A gearbox's input hub grips a plain 14 mm motor shaft by being squeezed from outside. This part does the squeezing. The datum is the hub's axis and the middle plane of its nose.

- Hub nose: 15.97 mm outside, 12 long, wall about 1 mm, slit 1.2 mm wide on two opposite sides. A 2.2 mm radial hole pierces its wall in the middle plane, a quarter turn from the slits.
- The hub steps up to 20 mm at +6 mm; the motor's pilot comes to -9 mm.
- It turns in a 38 mm chamber at 3,000 rpm, so balance matters.
- A fitter's hand key comes in through a 9 mm side hole in the middle plane, its axis 10 mm off the hub's.
- It must carry 3.2 Nm by friction.
- When slack it must stay on the hub, in line with the slits and the side hole.
- 1,500 a year, in a dry closed space.

One tangential screw can be reached through one side hole, so the collar is a ring with a single 1.2 mm slit and an M4 x 12 screw of grade 12.9 across it, 11 mm off the axis. At 4.5 Nm the screw pulls about 5.6 kN. Counting only that on two sides, 2 x 0.1 x 5,600 x 0.007 gives 7.8 Nm, over twice the need.

The ring is 32 mm outside and 12 wide, 3 mm clear of the chamber. The thread is in the far jaw, and the head sits in a 7.5 mm pocket open to the rim. Only 0.75 mm is left between screw hole and bore, one reason for 42CrMo4.

Slit and pocket take weight from one side, so two 4.5 mm holes take some from the other. A 2 mm radial hole holds a spring pin whose tip drops into the hub's wall and keeps a slack collar in place. It is turned, drilled, tapped, milled for the pocket, slit with a saw and blackened.

The part in OpenSCAD (millimetres):

```openscad
// Clamp collar. With its screw slack, a radial pin keeps it on the hub, slit over slit.

$fn = 96;
eps = 0.01;

EDGE = 0.3;  // usual chamfer
M4_D = 4;  // ISO 4762
M4_CLEAR = 4.5;
COLLAR_PIN_D = 2;
HUB_NOSE_D = 16;
COLLAR_D = 32;
COLLAR_W = 12;
SLIT_W = 1.2;
CLAMP_OFFSET = 11;
CLAMP_SEAT = 5;
CLAMP_POCKET_W = 7.5;
BALANCE_D = 4.5;  // offset the slit and the screw's pocket
BALANCE_R = 12;
BALANCE_ANGLES = [55, 90];

module ring() {
    r_in = HUB_NOSE_D / 2;
    r_out = COLLAR_D / 2;
    h = COLLAR_W / 2;
    rotate_extrude()
        polygon([
            [r_in + EDGE, -h], [r_out - EDGE, -h],
            [r_out, -h + EDGE], [r_out, h - EDGE],
            [r_out - EDGE, h], [r_in + EDGE, h],
            [r_in, h - EDGE], [r_in, -h + EDGE]
        ]);
}

module clamp_screw() {
    translate([0, -CLAMP_OFFSET, 0])
        rotate([0, -90, 0]) {
            cylinder(d = M4_D, h = 2 * COLLAR_D, center = true);  // the thread, in the far jaw
            cylinder(d = M4_CLEAR, h = COLLAR_D);
        }
    // pocket of the head, open to the rim
    hull()
        for (y = [-COLLAR_D / 2, -CLAMP_OFFSET])
            translate([-CLAMP_SEAT, y, 0])
                rotate([0, -90, 0])
                    cylinder(d = CLAMP_POCKET_W, h = COLLAR_D / 2);
}

module collar() {
    difference() {
        ring();
        for (angle = BALANCE_ANGLES)
            rotate(angle)
                translate([BALANCE_R, 0, 0])
                    cylinder(d = BALANCE_D, h = COLLAR_W + 2 * eps, center = true);
        rotate([0, -90, 0])
            cylinder(d = COLLAR_PIN_D, h = COLLAR_D);
        translate([0, -COLLAR_D / 2, 0])
            cube([SLIT_W, COLLAR_D, COLLAR_W + 2 * eps], center = true);
        clamp_screw();
    }
}

collar();
```
